- A double gear between a motor's pinion and a slower gear. One design must serve two drives in the same CD mechanism and may be turned end for end.
- It runs on a fixed steel pin, 2 mm diameter, with 6.1 mm between the wall and the pin's head.
- All mating gears: module 0.4, 20°, acetal. Distances below are from the wall.
- Drive A: input pinion 12 teeth, from 3.6 to 6.6 mm, axis 8.06 mm away. Output gear 24 teeth, from 1.8 to 3.8 mm, axis 7.26 mm away.
- Drive B: input pinion 10 teeth with +0.2 profile shift, from 0.1 to 3.1 mm, axis 7.68 mm away. Output gear 18 teeth, from 2.3 to 4.3 mm, axis 6.06 mm away; its shaft ends flush with the gear, at 2.3 mm.
- Motor stall torque: 4 N mm in both.
- 1,000,000 a year; -20 to +70 °C.

Both sets of centre distances give the same answer: a 28-tooth wheel for the input and a 12-tooth pinion for the output. One mould can therefore make both gears. I choose polyamide 6, since all the mates are acetal and unlike plastics wear each other less.

The wheel is 1.8 mm wide, the pinion 2.3 mm, and a plain 3.7 mm hub fills the rest of the 5.9 mm length. That leaves 0.2 mm of end play on the pin. In drive B the wheel faces the wall; in drive A the part is turned over. Either way the output gear passes the wheel's side with 0.4 mm to spare, or 0.3 mm when the end play is all on the wrong side.

The worst load is drive B at stall: 4 × 28 / 10 = 11.2 N mm, or 4.7 N at the small pinion's teeth. Over 1.9 mm of mesh that is about 25 MPa. The bore is 2.15 mm, for free running.

CAD program (CadQuery, mm):

```python
"""Idler. z = 0 is the wheel's outer face: next to the wall in drive B, next to the pin's head in drive A."""

from math import acos, cos, degrees, pi, radians, sin, tan
import cadquery as cq

RUN = 0.15
PIN_D = 2


def polar(r, angle):
    return r * cos(radians(angle)), r * sin(radians(angle))


MODULE, BACKLASH, GEAR_W, HUB_L = 0.4, 0.06, 2, 1.8
PINION_Z = 12
IDLER_Z = 28
IDLER_L = 5.9


def teeth(count):
    """Involute teeth of 20 degrees, the first on +x."""
    r, pressure, step = MODULE * count / 2, radians(20), 360 / count
    root, tip = r - 1.25 * MODULE, r + MODULE

    def rise(a):
        return tan(a) - a

    def half(rho):
        flank = rise(pressure) - rise(acos(min(r * cos(pressure) / rho, 1)))
        return degrees((pi / 2 - BACKLASH / MODULE) / count + flank)

    profile = cq.Workplane("XY").moveTo(*polar(root, -half(root)))
    for k in range(count):
        a = k * step
        if k:
            profile = profile.lineTo(*polar(root, a - half(root)))
        profile = (
            profile
            .threePointArc(polar(r, a - half(r)), polar(tip, a - half(tip)))
            .lineTo(*polar(tip, a + half(tip)))
            .threePointArc(polar(r, a + half(r)), polar(root, a + half(root)))
        )
    return profile.close()


idler = (
    teeth(IDLER_Z).extrude(GEAR_W - 0.2)
    .union(teeth(PINION_Z).extrude(IDLER_L - HUB_L))
    .union(cq.Workplane("XY").circle(3.7 / 2).extrude(IDLER_L))
    .faces(">Z").workplane(origin=(0, 0, IDLER_L))
    .hole(PIN_D + RUN)
)

result = idler
```
